A drone's propeller and the spoked bell of its motor turn on this shaft. The datum is the top face of the upper bearing; up is positive.

- Two bearings with 12 mm bores, at 0 to −6 and −14.7 to −20.7 mm, with a loose spacer between. All inner rings are clamped from below by a washer and an M5 screw. The shaft must slide in by hand.
- A fixed lip with a 21 mm bore surrounds the shaft from 0 to 2.3 mm.
- The bell's web lies from 8.8 to 11.3 mm, with a 10 mm bore. Four M3 screws at (±7, ±7) mm come down through propeller and web.
- The propeller hub sits on the web, with a 10.1 mm bore to be centred.
- Peak thrust 150 N upward. Torque goes from bell to propeller directly.
- Rain and spray reach it.
- 1,600 a year.

Rain reaches the bearings' seats, so the shaft is stainless; 303 turns freely. It is turned from bar, and the seat is ground to 11.99 mm so that it slides through both bearings without play that matters.

The seat ends 0.3 mm short of the lower bearing's face. Were it to stand past that face, the washer would meet the shaft and leave the inner rings loose. At the top a 15 mm shoulder takes the clamping force and passes the fixed lip with 3 mm all round.

Above it a 27 mm flange, 4 mm thick, lies under the bell's web and holds the four M3 threads. Its underside is 2.5 mm above the fixed lip. Thrust pulls on these screws, then on the shaft and its end screw.

A 10.02 mm pilot presses into the web and stands 4 mm above it, so the same diameter centres bell and propeller.

CAD program (OpenSCAD, mm):

```openscad
// Motor shaft; the datum, the top face of the upper bearing, lies at z = 42.7.

$fn = 96;

POD_HIGH = 20.5;
BEARING = [12, 24, 6];
PRELOAD_SPRING = [23.8, 20, 1.5];  // lies on the motor mount and pushes the lower bearing's sliding outer ring up, as the thrust does
BEARING_Z = [POD_HIGH + PRELOAD_SPRING[2], 36.7];
SHAFT_END_Z = BEARING_Z[0] + 0.3;  // the shaft ends short of the lower bearing's face, so that its screw clamps the inner rings
BELL_Z = 54;
BELL_WEB = 2.5;
SHAFT_FLANGE = [27, 4];
SHAFT_PILOT = 10;
PROP_SCREWS = [[7, 7], [7, -7], [-7, 7], [-7, -7]];
eps = 0.01;


// Half section (radius, z) of a piece that is round about z.
module turned(points) {
    rotate_extrude() polygon(points);
}


function shaft_profile() =
    let (
        seat = (BEARING[0] - 0.01) / 2,  // g5: it slides through two 6901 bearings
        pilot = SHAFT_PILOT / 2 + 0.01,
        flange = SHAFT_FLANGE[0] / 2,
        shoulder = BEARING_Z[1] + BEARING[2],
        web = BELL_Z - BELL_WEB
    )
    [
        [seat - 0.5, SHAFT_END_Z], [seat, SHAFT_END_Z + 0.5],
        [seat, shoulder], [seat + 1.5, shoulder],
        [seat + 1.5, web - SHAFT_FLANGE[1]], [flange, web - SHAFT_FLANGE[1]],
        [flange, web], [pilot, web],
        [pilot, BELL_Z + 3.5], [pilot - 0.5, BELL_Z + 4]
    ];


difference() {
    turned(concat([[0, SHAFT_END_Z]], shaft_profile(), [[0, BELL_Z + 4]]));

    translate([0, 0, SHAFT_END_Z - eps]) {
        cylinder(r = 2.5, h = 11 + eps);
        cylinder(r = 2.1, h = 14 + eps);
    }

    for (p = PROP_SCREWS)
        translate([p[0], p[1], BELL_Z - 10])
            cylinder(r = 1.5, h = 10);
}
```
